- Holds a plastic hip plate at a fixed distance inboard of a metal frame arm; two work side by side, 18 mm apart.
- Datum: the plate's outer face.
- Frame arm: its face is 14 mm outboard of the datum.
- Plate: 4 mm thick, with a 7.8 mm hole.
- An M5 screw passes from the plate's inner side, under a 15 mm washer, through the spacer and the arm into the case beyond.
- The plate must sit firm, but the screw must not crush or creep into it.
- The wearer's pelvis pushes each plate with about 170 N fore and aft, so 85 N for each spacer.
- Sweat and rain.
- 2,400 a year.

A screw tightened straight onto a plastic plate would lose its grip as the plastic creeps. So the spacer carries the clamp load itself: a 7.5 mm spigot, 3.9 mm long, goes through the 4 mm plate. The washer nips the plate by 0.1 mm and then seats on the spigot, and the screw is tight on metal all the way to the frame.

The body is 14 mm long, as the gap asks, and 16 mm across. That gives a broad shoulder for the plate and leaves 2 mm to its neighbour at 18 mm pitch. The 85 N acts in the middle of the plate's thickness, 16 mm from the arm. That is only 1.4 N m, which the clamped end faces hold. A 5.5 mm bore passes the screw.

Every surface is round, so it is turned from 7075 bar in one go, faced to length and anodised against sweat.

The model, in build123d:

```python
"""Belt spacer."""

from build123d import *

FRAME_T = 5
ARM_X = 183.5
HIP_PLATE_X = 163
HIP_PLATE_T = 4
SPACER_D = 16
SPIGOT_D = 7.5
PLATE_NIP = 0.1


def turned(points):
    """A solid of revolution about z from its (radius, z) outline."""
    return Solid.revolve(Face(Wire.make_polygon([(r, 0, z) for r, z in points])), 360, Axis.Z)


SPIGOT_L = HIP_PLATE_T - PLATE_NIP  # the washer seats on it once the plate is nipped
SPACER_L = ARM_X - FRAME_T / 2 - HIP_PLATE_X - HIP_PLATE_T
SPACER = [(2.75, -SPIGOT_L), (SPIGOT_D / 2 - 0.3, -SPIGOT_L), (SPIGOT_D / 2, 0.3 - SPIGOT_L), (SPIGOT_D / 2, 0), (SPACER_D / 2, 0), (SPACER_D / 2, SPACER_L - 0.4), (SPACER_D / 2 - 0.4, SPACER_L), (2.75, SPACER_L)]

with BuildPart() as spacer:
    add(turned(SPACER))

result = spacer.part
```
